In a paper burst tester, a hollow drum is pressed onto the sheet by an air cylinder. This part closes the drum and takes the force. Datum: drum axis and the drum's top face; x right, y to the rear, in mm.

- Drum: 118 outside, bore 92, four M4 threads on a radius of 52, at 45 degrees.
- Pressing stud: 17.4 in diameter, lower end at 12.6, with a neck of 13 from 19.7 to 28.5 and a flange of 22 above. A spherical washer set, 17 x 5.6, goes under it so that the drum can settle flat.
- Force: 3,770 N down.
- The stud must also lift the drum, and be freed from it by hand from the front.
- An 8 mm rod, which moves with the stud and cannot turn about it, ends at 7 at (20, -20); it must stop the drum turning by more than 7 degrees.
- Two M5 air ports into the drum.
- Visible, wiped clean; 25 a year.

The lid is round, load-bearing and in sight, so it is turned from 303 stainless and polished. A spigot 4 mm deep centres it in the drum's bore. The flange is 13 mm thick, with four counterbored M4 holes.

A hub of 36 mm rises to 27.5, just under the stud's flange. Its 17.5 mm socket has its floor at 7, which puts the washer set exactly under the stud. An M6 thread enters the hub at height 22, 30 degrees left of straight ahead. The tip of its screw stands in the stud's neck and lifts the drum; a straight key reaches it.

The rod's end sits in a 14 mm hole, 8 deep. The 3 mm of play at a radius of 28.3 allows 6 degrees.

Under that hole 9 mm of metal remains. Even a disc 9 mm thick all over would see only about 71 MPa at 3,770 N.

The part in build123d (millimetres):

```python
"""Drum lid. Here z counts from the drum's lower face, 29 below the datum on its top face."""

from math import cos, radians, sin
from build123d import *

CLEAR = {3: 3.4, 4: 4.5, 5: 5.5, 6: 6.6, 8: 9, 10: 11}
COUNTERBORE = {3: 6.5, 4: 8, 5: 10, 10: 18}
LEAD_IN = 0.5
DOWN = (0, 0, -1)
ON_BASE = (Align.CENTER, Align.CENTER, Align.MIN)
DRUM_D = 118
DRUM_SEAM = 29
DRUM_TOP = 42
DRUM_BORE, DRUM_SPIGOT, DRUM_SCREWS, DRUM_PORTS = 92, 4, 52, ((0, -36), (-31, -18))
HUB, SOCKET, SOCKET_FLOOR = (36, 56.5), 17.5, 36
KEEPER_Z, KEEPER_ANGLE = 51, -120  # a straight key reaches this screw from the front; with it out the drum stays behind as the head lifts
GUIDE_AT = (20, -20)
GUIDE_HOLE = (14, 8)


def outline(corners):
    """A flat face through corners (u, v), or (u, v, radius) where one is rounded."""
    with BuildSketch() as sketch:
        Polygon(*[c[:2] for c in corners], align=None)
        for u, v, *radius in corners:
            if radius:
                fillet(sketch.vertices().sort_by_distance((u, v, 0))[0], radius[0])
    return sketch.sketch


def pins(points, way, d, length, mode=Mode.ADD):
    with Locations([Plane(p, z_dir=way) for p in points]):
        Cylinder(d / 2, length, align=ON_BASE, mode=mode)


def drill(points, way, d, depth):
    pins(points, way, d, depth, Mode.SUBTRACT)


def counterbore(points, way, size, sunk, depth):
    drill(points, way, CLEAR[size], depth)
    drill(points, way, COUNTERBORE[size], sunk)


def turn(profile):
    """Revolves corners (radius, z) about z."""
    revolve(Plane.XZ * outline(profile), Axis.Z)


def polar(radius, count, start=0):
    return [(radius * cos(radians(start + 360 * k / count)), radius * sin(radians(start + 360 * k / count))) for k in range(count)]


def radial(angle):
    return Vector(cos(radians(angle)), sin(radians(angle)), 0)


def level(points, z):
    return [(x, y, z) for x, y in points]


LID_BOTTOM, LID_SPIGOT_R, HUB_R = DRUM_SEAM - DRUM_SPIGOT, DRUM_BORE / 2 - 0.02, HUB[0] / 2
DRUM_LID = [(0, LID_BOTTOM), (LID_SPIGOT_R - LEAD_IN, LID_BOTTOM), (LID_SPIGOT_R, LID_BOTTOM + LEAD_IN), (LID_SPIGOT_R, DRUM_SEAM),
            (DRUM_D / 2 - LEAD_IN, DRUM_SEAM), (DRUM_D / 2, DRUM_SEAM + LEAD_IN), (DRUM_D / 2, DRUM_TOP - 1), (DRUM_D / 2 - 1, DRUM_TOP), (HUB_R, DRUM_TOP),
            (HUB_R, HUB[1] - 1), (HUB_R - 1, HUB[1]), (SOCKET / 2 + 1, HUB[1]), (SOCKET / 2, HUB[1] - 1), (SOCKET / 2, SOCKET_FLOOR), (0, SOCKET_FLOOR)]
LID_COUNTERBORE = 4.5

with BuildPart() as part:
    turn(DRUM_LID)
    counterbore(level(polar(DRUM_SCREWS, 4, 45), DRUM_TOP), DOWN, 4, LID_COUNTERBORE, DRUM_TOP - DRUM_SEAM)
    drill(level(DRUM_PORTS, DRUM_TOP), DOWN, 4.2, DRUM_TOP - LID_BOTTOM)
    drill(level(DRUM_PORTS, DRUM_TOP), DOWN, 5, 6)
    drill([radial(KEEPER_ANGLE) * HUB_R + (0, 0, KEEPER_Z)], -radial(KEEPER_ANGLE), 6, HUB_R - SOCKET / 2 + 1)
    drill([(*GUIDE_AT, DRUM_TOP)], DOWN, *GUIDE_HOLE)

result = part.part
```
